A pin pushes the jaw of an excavator grab through two lever plates. Each plate is only 20 mm thick, and a collar on its outer face must give the pin a longer seat.

- Pin: 60 mm, up to 187 kN on each lever.
- The bore is finished together with the lever's, after welding.
- A retaining plate 6 mm thick lies on the collar's outer face. Its M10 x 25 bolt, with a 2 mm washer, sits 46 mm from the pin's axis.
- A horn of the jaw, 20 mm thick, hooks round the collar with a hollow of 40.7 mm radius about the same axis and bears on it in a grip.
- Soil, shock loads.
- 300 a year; both sides alike.

With 20 mm more plate, the pin's seat grows from 20 to 40 mm, and the pressure falls from 156 to 187,000/(60 × 40) = 78 MPa. The same thickness takes the bolt: 25 mm less the 6 mm retaining plate and the washer leaves 17 mm of thread, all within the collar.

The rim is R40, which leaves the jaw's horn 0.7 mm to slip past at fitting and a broad round face to bear on. Since the horn hammers on that face, I choose wear plate of 450 HB over structural steel.

From the round, straight sides run out to a small R15 tail about the bolt, 46 mm away. That makes a teardrop with 10 mm of metal round the M10 thread. It is laser cut, welded to the lever, then bored with it so that the two seats are one. The weld runs only round the half that faces away from the horn: a bead on the horn's side would fill the 0.7 mm gap and keep the horn off the rim. A 1 mm chamfer leads the pin in.

The model, in build123d:

```python
"""Lever collar."""

import math
from build123d import *

PIN_D = 60
LEAD = 1  # lead-in chamfer of bores
COLLAR_R, COLLAR_T = 40, 20
FLAG_ARM = 46
FLAG_TAIL = 13
FLAG_BOLT = 10


def polar(centre, length, degrees):
    return (centre[0] + length * math.cos(math.radians(degrees)), centre[1] + length * math.sin(math.radians(degrees)))


def tangent(a, b):
    """The straight from one corner or round to the next: its two ends and its heading."""
    ra, rb = (s[2] if len(s) > 2 else 0 for s in (a, b))
    heading = math.degrees(math.atan2(b[1] - a[1], b[0] - a[0]) - math.asin((rb - ra) / math.dist(a[:2], b[:2])))
    return polar(a, ra, heading - 90), polar(b, rb, heading - 90), heading


def outline(stations):
    """A face whose edge runs anticlockwise through corners and round rounds, with straights between them."""
    straights = [tangent(a, b) for a, b in zip(stations, stations[1:] + stations[:1])]
    with BuildSketch() as sketch:
        with BuildLine():
            for station, before, after in zip(stations, straights[-1:] + straights, straights):
                if len(station) > 2:
                    way = math.copysign(1, station[2])
                    sweep = way * (way * (after[2] - before[2]) % 360)
                    ThreePointArc(before[1], polar(station, station[2], before[2] + sweep / 2 - 90), after[0])
                Line(after[0], after[1])
        make_face()
    return sketch.sketch


def rims(part, radius, z):
    """The full circles of that radius at that height."""
    return [e for e in part.edges().filter_by(GeomType.CIRCLE) if e.is_closed and abs(e.radius - radius) < 1e-3 and abs(e.arc_center.Z - z) < 1e-3]


bore = PIN_D
radius = COLLAR_R
arm = FLAG_ARM
tail = FLAG_TAIL + 2
bolt = FLAG_BOLT
thickness = COLLAR_T

with BuildPart() as piece:
    extrude(outline([(0, 0, radius), (arm, 0, tail)]), thickness)
    Hole(bore / 2)
    chamfer(rims(piece, bore / 2, 0), LEAD)
    with Locations((arm, 0)):
        Hole(bolt / 2)

result = piece.part
```
